A gear pump in an oil tank needs a housing for its adjustable pressure relief valve.

1. It screws into an M10 x 1 port in the pump's flat side, threaded 9.5 mm deep, and seats on that side. The port carries delivery oil at up to 25 bar.
2. A 5 mm steel ball shuts the valve. A spring of 5.5 mm outside diameter presses it with 10.6 N, at which it must open at 15 bar.
3. The spring bears on an M8 x 1 setting screw. At 15 bar the screw's shoulder is 9 mm from the centre of the seated ball, and its nose stands 1.5 mm off the ball. From the shoulder the thread starts with a chamfer 0.7 mm long.
4. However far the screw is forced in, it must not jam the ball shut.
5. A thin M8 locknut, 13 mm across flats, tightens against the outer end.
6. Up to 260 cm3/min of mineral oil returns from the valve straight to the tank.
7. Quantity: 4,000 a year.

The spring force sets the seat: 10.6 N / 1.5 MPa = 7.07 mm2, which is a 3 mm hole. The ball closes on its edge, at the floor of a 6 mm bore that guides ball and spring and leaves 0.5 mm round the ball for oil.

A 2.5 mm cross hole beside the ball opens on two sides. Together the openings have 9.8 mm2, so 260 cm3/min leaves at only 0.44 m/s.

From the pump's face the body stands out 19 mm. Its full M8 thread runs 8 mm in from the outer end and stops 11 mm from that face, where the screw's shoulder lies when set to 15 bar. The screw's full thread begins 0.7 mm behind its shoulder, and the tap's run-out below the 8 mm lets the chamfer in. The screw therefore binds after about 0.7 mm and leaves the ball 0.8 mm to lift. With 9 mm of thread it would bind only after about 1.7 mm, when its nose had already crossed the 1.5 mm to the ball and could jam the valve shut. The drill goes 11 mm deep, which gives the tap 3 mm to run out.

I turn it from 14 mm hexagonal brass bar, which cuts cleanly to a sharp seat. The hexagon stays 6 mm long for a spanner; beyond it, a 12 mm round leaves 2 mm of wall outside the M8 thread and a face for the locknut.

The model, in CadQuery:

```python
"""Relief body."""

import math
import cadquery as cq

POINT = math.tan(math.radians(31))  # height of a 118 degree drill point for each mm of radius
RELIEF_W, RELIEF_DEPTH = 1.5, 0.7  # thread relief; its depth in pitches
SEAT_D = 3
HEX = 14
PORT_D = 10
STUD_L = 8
BALL_BORE = 6
RELIEF_D = 12
RELIEF_L = 19
RELIEF_HEX_L = 6
ADJUSTER_D = 8


def turned(*points):
    """A solid of revolution about z from (radius, height) corners."""
    return cq.Workplane("XZ").polyline(points).close().revolve(360, (0, 0), (0, 1))


def tapped(d, pitch, depth, drill_depth):
    r = (d - pitch) / 2
    return turned((0, 0), (d / 2, 0), (d / 2, -depth), (r, -depth), (r, -drill_depth), (0, -drill_depth - POINT * r))


def stud(d, length, pitch=1):
    """A male thread from z = 0 downward, with its relief and chamfer."""
    r, root = d / 2, d / 2 - RELIEF_DEPTH * pitch
    return turned((0, 0), (root, 0), (root, -RELIEF_W), (r, -RELIEF_W), (r, r - root - length), (root, -length), (0, -length))


RETURN_D, RETURN_Z, ADJUSTER_TAP, ADJUSTER_BORE = 2.5, 2.5, 8, 11  # the thread's end stops the screw before it can jam the ball shut; 9 would be too deep for that

body = (
    cq.Workplane("XY")
    .polygon(6, HEX / math.cos(math.pi / 6))
    .extrude(RELIEF_HEX_L)
    .union(cq.Workplane("XY").circle(RELIEF_D / 2).extrude(RELIEF_L))
    .union(stud(PORT_D, STUD_L))
    .cut(tapped(ADJUSTER_D, 1, ADJUSTER_TAP, ADJUSTER_BORE).translate((0, 0, RELIEF_L)))
    .cut(cq.Workplane("XY").circle(BALL_BORE / 2).extrude(RELIEF_L))
    .cut(cq.Workplane("XY").circle(SEAT_D / 2).extrude(-STUD_L))
    # surplus oil falls back into the tank
    .cut(cq.Workplane("XZ").center(0, RETURN_Z).circle(RETURN_D / 2).extrude(HEX, both=True))
)

result = body
```
